- Covers the encoder on the rear of a 40 mm servo motor and brings its cable out. IP65, in plain view; 20,000 a year.
- Datum: the rear shield's back face, on the motor's axis, y up.
- Shield: 40 mm square, R4, with 2 degrees of draft, which leaves 39.7 mm at its back face. Relieved at 45 and 225 degrees, to walls 12.3 mm from the middle, R6 where they meet and R1.5 at the outer edges. M2.5 threads on a 40.6 mm circle at 149 and 326 degrees, 4.5 mm deep. A rubber gasket, 0.8 mm thick, lies on it and wants about 20% squeeze.
- Inside: a board 32.4 mm across, with its socket and a cable loop, up to 18.5 mm behind the face.
- Cable gland: M8 x 1, stem 4.5 mm, nut 13.2 mm across, sealed by an O-ring on a flat. Its axis points up, 15.5 mm behind the face, at x -9.2.
- A 3 mm hexagon key passes outside, 23 mm from the axis, at 45 and 225 degrees.
- Room: 48 mm across, 30 mm behind the face.

A closed cup with a threaded pad suits die casting in A380, with 1.5 degrees of draft outside and 2.3 inside.

The cup is round, 42.4 mm across, and the skirt follows the shield's reliefs where the keys pass. That alone would leave 1.77 mm to the key's middle for its half width of 1.73, and paint or casting tolerance could make it rub. So a groove along each key's way hollows the skirt and the cup's wall to 21 mm from the axis at the mouth, and deeper with the draft: that leaves 2 mm to the key's middle, and 0.97 mm of skirt. The cup is squared out only at the screws and the gland. The end wall is 2 mm, with the ceiling 20 mm behind the shield's face, above the cable loop.

Two lands, 0.65 mm high, stop on the shield as the screws draw down. They set the gasket's squeeze at 19%, however hard the fitter pulls. A skirt laps the shield with 0.26 mm of play a side and shields the joint from spray.

The M2.5 x 22 screws run in columns inside the wall, with their heads sunk in scallops. They stand 177 degrees apart, so the cap goes on one way.

For the gland, a pad thickens the wall. Its 13.5 mm spot face is cut square to the thread, for the O-ring, and leaves 3.9 mm of thread at its middle, where the pad's draft has taken 0.26 mm.

The model, in CadQuery:

```python
"""Encoder cap. z = 0 is the face that presses the gasket, 0.65 behind the shield's back face; z points away from the shield, and y up.

LENGTH and the names that end in _AT count from the motor's front flange, 49.5 before the shield's back face.
"""

import math
import cadquery as cq

FRAME = 40
CORNER_R = 4
RELIEF = 12.3  # from the middle to the walls of the two corner reliefs
REAR_RELIEF_R = 6  # at the shield and the cap, where only the mounting screws' key passes
RELIEF_EDGE_R = 1.5
HOLE_CIRCLE = 46  # the mounting screws', whose 3 mm hexagon key passes the cap
MOUNT_ANGLES = (45, 225)
KEY_ROOM_R = 2  # round the key's middle, at the skirt's mouth: its corners reach 1.73
LEAD_IN = 0.3
CLEAR_M25 = 2.8
FLANGE_T = 6
POCKET_FLOOR_R = 0.5
CAST_R = 0.8
CAST_DRAFT = 2
EDGE_R = 0.4  # the cap's outer edges
HOUSING_L = 39
REAR_AT = FLANGE_T + HOUSING_L
REAR_T = 4.5
LENGTH = 71.5
CAP_STOP_H = 0.65  # the cap's screws draw it down on two stops: 19% squeeze
CAP_STOP_W = 6.4
CAP_STOP_FROM = 0.6  # outward of the screw, so that the gasket passes inside
CAP_STOP_CLEAR = 1.9  # round the screw: its hole is drilled between two flat faces
CAP_AT = REAR_AT + REAR_T + CAP_STOP_H
CAP_L = LENGTH - CAP_AT
CAP_R = 21.2
CAP_IN_R = 18.4
CAP_END = 2
CAP_DRAFT = 1.5
CAP_IN_DRAFT = 2.3
SKIRT_L = 2.5
SKIRT_PLAY = 0.15  # at the mouth, off the shield's full 40; its draft makes it 0.26
SKIRT_PROUD = 1.35
CAP_FLANGE_T = 1.2
SEAT_W = 17.3  # the gland's seat runs from the middle to this side wall
CAP_BOSS_TOP = 14.4
CAP_FAR_BOSS_TOP = 15.3
CAP_SCREW_CIRCLE = 40.6
CAP_SCREW_ANGLES = (149, 326)  # not quite opposite, so the cap fits one way only
CAP_SCREW_SEAT = 17.5
SCALLOP_CIRCLE = 43.2
SCALLOP_R = 4.3
SCALLOP_DEPTH = 3
GLAND_AT = 65
GLAND_Y = -9.2
GLAND_THREAD = 8  # M8 x 1
GLAND_PAD = 16.4  # underside of the pad that takes the thread, at the ceiling
GLAND_SEAT = 20.6  # a spot face, square to the gland
GLAND_SPOT_D = 13.5


def polar(radius, angle):
    return radius * math.cos(math.radians(angle)), radius * math.sin(math.radians(angle))


def around(circle, angles):
    return [polar(circle / 2, angle) for angle in angles]


def slope(height, angle):
    return height * math.tan(math.radians(angle))


def drafted(outline, z, height, angle):
    """The outline extruded up from z, its sides leaning in by the draft angle."""
    return cq.Workplane(origin=(0, 0, z)).placeSketch(outline).extrude(height, taper=angle)


def cones(points, z, bottom_r, top_r, height):
    """Upright cones that stand on z."""
    cone = cq.Solid.makeCone(bottom_r, top_r, height)
    return cq.Workplane(origin=(0, 0, z)).pushPoints(points).eachpoint(lambda loc: cone.moved(loc), True)


def rounded(wire, corners):
    """The area inside the wire, with its corners (x, y, radius) rounded."""
    sketch = cq.Sketch().face(wire)
    for x, y, radius in corners:
        sketch = sketch.vertices(cq.selectors.NearestToPointSelector((x, y, 0))).fillet(radius).reset()
    return sketch


def frame_outline(grow=0.0, radius=REAR_RELIEF_R):
    """The square, relieved behind the two mounting holes."""
    side, relief = FRAME / 2 + grow, RELIEF + grow
    corner_r, edge_r, relief_r = CORNER_R + grow, RELIEF_EDGE_R + grow, radius - grow
    corners = [
        (side, -side, corner_r),
        (side, relief, edge_r),
        (relief, relief, relief_r),
        (relief, side, edge_r),
        (-side, side, corner_r),
        (-side, -relief, edge_r),
        (-relief, -relief, relief_r),
        (-relief, -side, edge_r),
    ]
    wire = cq.Workplane().polyline([(x, y) for x, y, _ in corners]).close().val()
    return rounded(wire, corners)


def cap_outline():
    """A round cup, squared out on one side for the gland's seat, and at both screws."""
    far_x = math.sqrt(CAP_R**2 - CAP_FAR_BOSS_TOP**2)
    wire = (
        cq.Workplane()
        .moveTo(0, CAP_R)
        .lineTo(-SEAT_W, CAP_R)
        .lineTo(-SEAT_W, CAP_BOSS_TOP)
        .lineTo(-CAP_R, CAP_BOSS_TOP)
        .lineTo(-CAP_R, 0)
        .threePointArc(polar(CAP_R, 250), (far_x, -CAP_FAR_BOSS_TOP))
        .lineTo(CAP_R, -CAP_FAR_BOSS_TOP)
        .lineTo(CAP_R, 0)
        .threePointArc(polar(CAP_R, 45), (0, CAP_R))
        .close()
        .val()
    )
    return rounded(
        wire,
        [
            (-SEAT_W, CAP_BOSS_TOP, 0.4),
            (far_x, -CAP_FAR_BOSS_TOP, 0.4),
            (-CAP_R, CAP_BOSS_TOP, 3.2),
            (CAP_R, -CAP_FAR_BOSS_TOP, 3.2),
            (-SEAT_W, CAP_R, 1.2),
        ],
    )


def cap_room():
    side = SEAT_W - CAP_R + CAP_IN_R
    side_y = math.sqrt(CAP_IN_R**2 - side**2)
    wire = (
        cq.Workplane()
        .moveTo(0, CAP_IN_R)
        .lineTo(-side, CAP_IN_R)
        .lineTo(-side, side_y)
        .threePointArc(polar(CAP_IN_R, 296), (0, CAP_IN_R))
        .close()
        .val()
    )
    return rounded(wire, [(-side, CAP_IN_R, 1.5), (-side, side_y, 1.5)])


def gland_plane():
    """The spot face under the gland."""
    return cq.Plane(origin=(GLAND_Y, GLAND_SEAT, GLAND_AT - CAP_AT), xDir=(1, 0, 0), normal=(0, 1, 0))


def cap_hollow():
    """The room inside, less a column along each screw, a pad under its head and a pad for the gland."""
    screws, depth = around(CAP_SCREW_CIRCLE, CAP_SCREW_ANGLES), CAP_L - CAP_END
    # The ceiling's corner behind the gland's pad is too tight for CAST_R, and the pad fills it
    corner = cq.Workplane(origin=(GLAND_Y - 1, GLAND_PAD + 0.2, depth)).box(10, 5, 3, centered=(True, False, True))
    room = (
        drafted(cap_room(), 0, depth, CAP_IN_DRAFT)
        .cut(corner)
        .faces(">Z")
        .edges()
        .filter(lambda e: e.Center().y < GLAND_PAD or e.Center().x > GLAND_Y / 2)
        .fillet(CAST_R)
    )
    room = room.cut(cones(screws, 0, 2.6, 2.6 + slope(depth, CAP_IN_DRAFT), depth))
    room = room.cut(cones(screws, CAP_SCREW_SEAT - 1.5, 4, 4.4, depth - CAP_SCREW_SEAT + 2))
    pad = (
        cq.Workplane(cq.Plane(origin=(GLAND_Y - 1, GLAND_PAD + 2.5, depth), xDir=(1, 0, 0), normal=(0, 0, -1)))
        .placeSketch(cq.Sketch().rect(GLAND_THREAD + 8, 5).vertices().fillet(1).reset())
        .extrude(depth - (GLAND_AT - CAP_AT) + GLAND_THREAD / 2 + 2, taper=CAP_IN_DRAFT + 1)
    )
    return room.cut(pad)


def cap_stop(x, y):
    """A land that half rings the screw and runs out to the skirt."""
    long = FRAME / 2 + SKIRT_PROUD / 2 - abs(x) - CAP_STOP_FROM
    height = CAP_STOP_H + 0.5
    land = (
        cq.Sketch()
        .push([(x + math.copysign(CAP_STOP_FROM + long / 2, x), y)])
        .rect(long, CAP_STOP_W)
        .reset()
        .vertices()
        .fillet(0.5)
        .reset()
    )
    clearance = cones([(x, y)], -CAP_STOP_H, CAP_STOP_CLEAR, CAP_STOP_CLEAR - slope(height, CAST_DRAFT), height)
    return drafted(land, -CAP_STOP_H, height, -CAST_DRAFT).cut(clearance)


def encoder_cap_casting():
    screws = around(CAP_SCREW_CIRCLE, CAP_SCREW_ANGLES)
    skirt = drafted(frame_outline(SKIRT_PROUD), -SKIRT_L, SKIRT_L + CAP_FLANGE_T, CAP_DRAFT)
    pocket = drafted(frame_outline(SKIRT_PLAY), -SKIRT_L, SKIRT_L, CAST_DRAFT)
    cap = skirt.faces(">Z").edges().fillet(EDGE_R).cut(pocket.faces(">Z").edges().fillet(POCKET_FLOOR_R))
    for x, y in screws:
        cap = cap.union(cap_stop(x, y))
    cap = cap.union(drafted(cap_outline(), 0, CAP_L, CAP_DRAFT).faces(">Z").edges().fillet(EDGE_R))
    cap = cap.cut(cap_hollow())
    cap = cap.cut(
        cones(around(SCALLOP_CIRCLE, CAP_SCREW_ANGLES), CAP_L - SCALLOP_DEPTH, SCALLOP_R - 0.1, SCALLOP_R, SCALLOP_DEPTH)
    )
    cap = cap.cut(cones(screws, CAP_SCREW_SEAT, 2.35, 2.55, SCALLOP_DEPTH))
    # A groove for each key, along skirt and cup, which deepens with the draft
    return cap.cut(
        cones(
            around(HOLE_CIRCLE, MOUNT_ANGLES),
            -SKIRT_L,
            KEY_ROOM_R,
            KEY_ROOM_R + slope(SKIRT_L + CAP_L, CAP_DRAFT),
            SKIRT_L + CAP_L,
        )
    )


screw_holes = (
    cq.Workplane()
    .pushPoints(around(CAP_SCREW_CIRCLE, CAP_SCREW_ANGLES))
    .circle(CLEAR_M25 / 2)
    .extrude(CAP_L + 1, both=True)
)
gland_spot = cq.Workplane(gland_plane()).circle(GLAND_SPOT_D / 2).extrude(CAP_END)
gland_hole = cq.Workplane(gland_plane()).circle(GLAND_THREAD / 2).extrude(GLAND_PAD - GLAND_SEAT - LEAD_IN)

result = encoder_cap_casting().cut(screw_holes).cut(gland_spot).cut(gland_hole)
```
